A loaded wafer cassette weighing 24 N must stand on its end, and this part is the standing face on the mouth side; two heels on the foot side carry the rest. Take the wafers' centre as zero, x across and y toward the mouth, with heights above the bench. Two posts come down at x ±89.5, y 19, their shoulders 2.5 mm up and their 3.5 mm ends reaching the bench plane. The mouth flanges' inner faces are at y 102, from 92 to 116.5 mm each side, starting 0.6 mm up. The part ties posts and flanges together and should let oven vapour through. A hand may pull it with 100 N, midway across. It sees 400 °C and washing. Make 300 a year.

The posts' shoulders leave 2.5 mm above the bench, so this is one flat 2.5 mm sheet of 316L, laser-cut, with two drilled 3.6 mm post holes. It is 211 mm wide.

One crossbar, 50.8 mm wide, ties the sides together. Two legs 13.5 mm wide run on to butt against the flanges, and the space between them stays open for the vapour. Inner corners are rounded to 4.5 mm.

The 100 N pull sets the bar's width. Between posts 179 mm apart, with free ends and an 80 mm hand, the bar sees 50 × (89.5 − 20) / 52.9 = 66 MPa, below the steel's 170 MPa yield. Two 12.7 mm bars with a 25.4 mm window between them would save 93 g, but the front one would see 50 × (89.5 − 20) / 13.2 = 263 MPa, and the rear one would span further. Ruling them out as handles would not stop a hand.

CAD program (OpenSCAD, mm):

```openscad
// End plate.

$fn = 96;

SHEET = 2.5;
CORNER_R = 2.5;
ROOT_X = 101;
TOOTH = 9;
SPINE = 4.5;
TIP_X = ROOT_X - TOOTH;
SIDE_X = ROOT_X + SPINE;
FLANGE_Y = 102;
POST_X = 89.5;
POST_Y = 19;
POST_HOLE = 3.6;
POST_EDGE = 6.35;  // from the posts' centres to the front edge
BAR = 50.8;  // one wide crossbar, to take a hand's pull
INNER_R = 4.5;

front = POST_Y - POST_EDGE;
eps = 0.01;

// Rounded rectangle, centred in x, with its front edge on y = 0
module rounded_from_front(width, depth, r) {
    translate([-width / 2 + r, r])
        offset(r = r)
            square([width - 2 * r, depth - 2 * r]);
}

// Plate blank with only the front corners rounded
module blank() {
    hull() {
        for (x = [-1, 1] * (SIDE_X - CORNER_R))
            translate([x, front + CORNER_R])
                circle(r = CORNER_R);
        translate([-SIDE_X, front + CORNER_R])
            square([2 * SIDE_X, FLANGE_Y - front - CORNER_R]);
    }
}

module outline() {
    difference() {
        blank();
        translate([0, front + BAR])  // open toward the mouth
            rounded_from_front(2 * TIP_X, FLANGE_Y, INNER_R);
    }
}

difference() {
    linear_extrude(height = SHEET)
        outline();
    for (x = [-POST_X, POST_X])
        translate([x, POST_Y, -eps])
            cylinder(d = POST_HOLE, h = SHEET + 2 * eps);
}
```
